Four batteries of up to 15 kg stand on this panel, which closes the top of a drone's box beam. The beam is 280 mm wide, and its side walls carry the bending on their own. From the panel's centre, the walls' flanges are riveted at y = ±126, every 100 mm from x = -700 to 700, and bulkheads at x = ±31 and ±356, y = ±70. Arm plates 88 mm wide, centred at x = ±770, lie on its ends. The batteries' M6 screws and locating pins need threads at x = ±52, ±336, ±392 and ±676, y = ±105. The batteries rest on rubber strips 28 mm wide and 3 mm thick, glued to the panel along these two lines. Two 11.5 mm leads and one of 3.5 mm pass down together at (396, 32) and at (-396, -32). A hard landing triples the weight. It is used outdoors, and 20 are made a year.

Since the walls take the bending, the deck can be thin. I use 1.5 mm 5052-H32, laser-cut flat and painted: 1,628 × 280 mm, about 1.8 kg. It runs to the outer edge of both arm plates, so each plate lies on one level surface.

The battery points lie only 35 mm in from the edges, close to the walls, so a battery's 441 N in a hard landing hardly loads the middle of the sheet. An M6 thread has a pitch of 1 mm and would find little more than one turn in this sheet. The sixteen holes are therefore 8.7 mm, for clinch nuts.

The lead holes are 35 mm, which leaves room for a grommet round all three leads. Rivet holes are 4.2 mm, drilled in a jig to match the flanges.

The model, in CadQuery:

```python
"""Beam deck."""

import cadquery as cq

ARM_X = 770
BEAM_W = 280
CLINCH = {3: (4.2, 6.3, 1.5), 4: (5.4, 7.9, 2), 6: (8.7, 11, 4)}  # hole, body diameter, body height
RIVET_HOLE = 4.2
SKIN_T = 1.5
RIVET_IN, RIVET_PITCH, RIVETS_A_ROW = 14, 100, 15
RIVET_Y = BEAM_W / 2 - RIVET_IN
RIVET_XS = [(k - RIVETS_A_ROW // 2) * RIVET_PITCH for k in range(RIVETS_A_ROW)]
BULKHEAD_XS = (45, 370, ARM_X + RIVET_IN)
BULKHEAD_RIVET_Y = 70
STATION_W = 88
LEAD_HOLE = 35
INNER_LEAD = (396, 32)
PACK_XS = (186, 526)
TAB_Y = 105
TAB_XS = (-134, 150)


def corners(x, y):
    return [(a, b) for a in (-x, x) for b in (-y, y)]


EDGE_RIVETS = [(x, y) for x in RIVET_XS for y in (-RIVET_Y, RIVET_Y)]
BULKHEAD_RIVETS = [p for x in BULKHEAD_XS[:-1] for p in corners(x - RIVET_IN, BULKHEAD_RIVET_Y)]
PACK_SCREWS = [(s * (x + u), y) for s in (-1, 1) for x in PACK_XS for u in TAB_XS for y in (-TAB_Y, TAB_Y)]
INNER_LEADS = [(s * INNER_LEAD[0], s * INNER_LEAD[1]) for s in (-1, 1)]

deck = (
    cq.Workplane("XY")
    .rect(2 * ARM_X + STATION_W, BEAM_W)
    .extrude(SKIN_T)
    .faces(">Z")
    .workplane(origin=(0, 0, 0))
    .pushPoints(EDGE_RIVETS + BULKHEAD_RIVETS)
    .hole(RIVET_HOLE)
    .pushPoints(PACK_SCREWS)
    .hole(CLINCH[6][0])
    .pushPoints(INNER_LEADS)
    .hole(LEAD_HOLE)
)

result = deck
```
